Each rotor pod of a small quadcopter is open underneath, where a pinion drives a wheel. This part closes it. Datum: rotor axis, at the pod's rim; "in" is toward the arm's hinge.

- Rim: radius 11.9 mm, narrowing inward with sides at 23° to a flat end 15.7 mm in.
- Fixing: 1.2 mm screws from below into 2.8 mm bosses, level with the rim, 16.8 mm in and 11.6 mm out.
- Wheel: 19.2 mm across; its hub reaches 0.4 mm below the rim.
- Motor: 7 mm across, axis 11.14 mm in, face 3.0 mm above the rim. Its 4.64 mm pinion reaches 0.5 mm below the rim. A hard landing can push the motor down; stop it within 0.5 mm.
- Two lead passages are slots through the pod's flat end wall, 14.8 to 15.7 mm in and 1.75 to 3.38 mm off the centreline. They run from the rim up into the arm's link, whose underside is 4.6 mm above the rim, and should be shut below the link.
- The ground is 9.4 mm below the rim.
- Air must get in. 800,000 a year.

With the gears hanging at most 0.5 mm below the rim, a shallow dish is enough: 2.0 mm deep outside, with a 1.05 mm floor. It is an ABS moulding, parted at its rim.

Two 1.3 mm posts stand beside the pinion and end 0.25 mm under the motor's face, so a landing can shift the motor no further. They clear the pinion's teeth by 0.34 mm. The floor is sunk 0.15 mm round the pinion, which leaves 0.6 mm below it, and 0.35 mm after such a shift.

Two tongues rise into the lead passages, shut them and locate the cover. The screw lugs are 4.2 mm across, so that a rim of plastic can fill round each recessed head, and the outer one is cut back where the wheel turns. Four curved slots and two round holes let air through.

The model, in CadQuery:

```python
"""Gear cover. The origin is on the arm's hinge axis at ground level, with z up: the rotor axis is at x = 32, the pod's rim at z = 9.4, and "in" is toward -x."""

import math
import cadquery as cq

WALL = 1.0
COVER_WALL = 1.05
DRAFT = 0.6
SIDES = (1, -1)
POD_SCREW = (1.2, 4, 0.95, 1.3, 2.45)
LINK_HALF = 4.5
LINK_BOTTOM = 14
ARM_PARTING = 18.7
REACH, POD_R, POD_END, POD_FLANK = 32, 12, 16.2, 23
POD_FLOOR = 7.4
POD_RIM = 9.4
POD_BOSSES = (15.2, 43.6)
LUG_SEAT = 8.45
LUG_D = 4.2  # wide enough for the rim round the screw's head to fill
MODULE = 0.4
PINION_TEETH = 9
GEAR_TEETH = 46
PINION_SHIFT = 0.3
CENTRES = MODULE * ((PINION_TEETH + GEAR_TEETH) / 2 + PINION_SHIFT) + 0.02
MOTOR_X = REACH - CENTRES
MOTOR_FACE = 12.4


def tan(angle):
    return math.tan(math.radians(angle))


def polar(radius, angle, x=0, y=0):
    return x + radius * math.cos(math.radians(angle)), y + radius * math.sin(math.radians(angle))


def outline(corners, z, inset=0):
    """The wire at height z through corners (x, y, radius), anticlockwise, its sides moved in by inset."""
    count = len(corners)
    points = [cq.Vector(x, y, z) for x, y, _ in corners]
    ways = [(points[(k + 1) % count] - points[k]).normalized() for k in range(count)]
    turns = []
    for k, corner in enumerate(corners):
        before, after = ways[k - 1], ways[k]
        point = points[k] + (after - before) * (inset / before.cross(after).z)
        radius = max(corner[2] - inset, 0.2)
        half = math.acos(before.dot(after)) / 2
        leg = radius * math.tan(half)
        middle = point + (after - before).normalized() * (radius / math.cos(half) - radius)
        turns.append((point - before * leg, middle, point + after * leg))
    edges = []
    for turn, following in zip(turns, turns[1:] + turns[:1]):
        edges.append(cq.Edge.makeThreePointArc(*turn))
        if (following[0] - turn[-1]).Length > 1e-6:
            edges.append(cq.Edge.makeLine(turn[-1], following[0]))
    return cq.Wire.assembleEdges(edges)


def stack(corners, *levels):
    """A solid through an outline at several levels (z, inset)."""
    return cq.Workplane(obj=cq.Solid.makeLoft([outline(corners, z, inset) for z, inset in levels], True))


def peg(x, y, d, root, tip, draft=DRAFT):
    """A round boss or core pin that is d across at its tip and grows toward its root."""
    length = abs(tip - root)
    place = cq.Vector(x, y, tip), cq.Vector(0, 0, math.copysign(1, root - tip))
    if draft:
        return cq.Workplane(obj=cq.Solid.makeCone(d / 2, d / 2 + length * tan(draft), length, *place))
    return cq.Workplane(obj=cq.Solid.makeCylinder(d / 2, length, *place))


def screw_well(x, y, screw, face, seat, through):
    """The recess for a head that is driven from below, with its clearance hole."""
    return peg(x, y, screw[4], face - 0.1, seat).union(peg(x, y, screw[3], face, through, 0))


POD_SHOULDER = REACH - POD_R * tan(POD_FLANK / 2)
POD_END_HALF = POD_R - (POD_SHOULDER - POD_END) * tan(POD_FLANK)
POD_PLAN = [(POD_END, -POD_END_HALF, 2.4), (POD_SHOULDER, -POD_R, POD_R), (REACH + POD_R, -POD_R, POD_R), (REACH + POD_R, POD_R, POD_R), (POD_SHOULDER, POD_R, POD_R), (POD_END, POD_END_HALF, 2.4)]
POD_TAPER = (ARM_PARTING - POD_RIM) * tan(DRAFT)
LINK_INSIDE = LINK_HALF - WALL


def gear_cover_dish(depth=0):
    rise = POD_RIM - POD_FLOOR
    return stack(POD_PLAN, (POD_FLOOR + depth, POD_TAPER + rise - 0.3 + 0.4 * depth), (POD_RIM - 0.3 + 0.4 * depth, POD_TAPER + depth), (POD_RIM + depth, POD_TAPER + depth - 0.005))


hollow = gear_cover_dish(COVER_WALL)
cover = gear_cover_dish().cut(hollow)

gear_room = peg(REACH, 0, MODULE * (GEAR_TEETH + 2) + 0.7, POD_RIM + 1, POD_FLOOR + COVER_WALL - 0.1, 0)
for x in POD_BOSSES:
    cover = cover.union(peg(x, 0, LUG_D, POD_RIM, POD_FLOOR, 0).cut(gear_room))
web = (
    cq.Workplane("XY", origin=(POD_BOSSES[0], 0, POD_FLOOR))
    .box(POD_END + 2.2 - POD_BOSSES[0], 2.8, POD_RIM - POD_FLOOR, centered=(False, True, False))
    .cut(hollow)
)
cover = cover.union(web)

# Two tongues locate it and shut the lead passages under the link
tongue_height = LINK_BOTTOM - POD_RIM
tongue_growth = 2 * tongue_height * tan(DRAFT)
for s in SIDES:
    tongue = (
        cq.Workplane("XY", origin=(POD_END + 0.7, s * (1.87 + LINK_INSIDE - 0.24) / 2, POD_RIM - 0.3))
        .rect(1 + tongue_growth, LINK_INSIDE - 0.24 - 1.87 + tongue_growth)
        .extrude(tongue_height, taper=DRAFT)
    )
    cover = cover.union(tongue)

# Two posts under the motor's face keep a hard landing from driving it out of its seat; the floor is sunk so that the pinion clears it even then
for s in SIDES:
    cover = cover.union(peg(*polar(3.35, s * 110, MOTOR_X), 1.3, POD_FLOOR + 0.5, MOTOR_FACE - 0.25))
cover = cover.cut(peg(MOTOR_X, 0, 5.1, POD_FLOOR + COVER_WALL + 0.2, POD_FLOOR + COVER_WALL - 0.15, 0))

for x in POD_BOSSES:
    cover = cover.cut(screw_well(x, 0, POD_SCREW, POD_FLOOR, LUG_SEAT, POD_RIM))

# Openings in the floor: round ones on the two axes and four curved slots
openings = (
    cq.Workplane("XY", origin=(REACH, 0, POD_FLOOR))
    .circle(1.7)
    .moveTo(-CENTRES, 0)
    .circle(1.95)
)
for angle in (0, 90, 180, 270):
    start, end = angle - 17, angle + 17
    openings = (
        openings.moveTo(*polar(7.1, start))
        .threePointArc(polar(7.1, angle), polar(7.1, end))
        .threePointArc(polar(1.1, end + 90, *polar(6, end)), polar(4.9, end))
        .threePointArc(polar(4.9, angle), polar(4.9, start))
        .threePointArc(polar(1.1, start - 90, *polar(6, start)), polar(7.1, start))
        .close()
    )
cover = cover.cut(openings.extrude(1.2))

result = cover
```
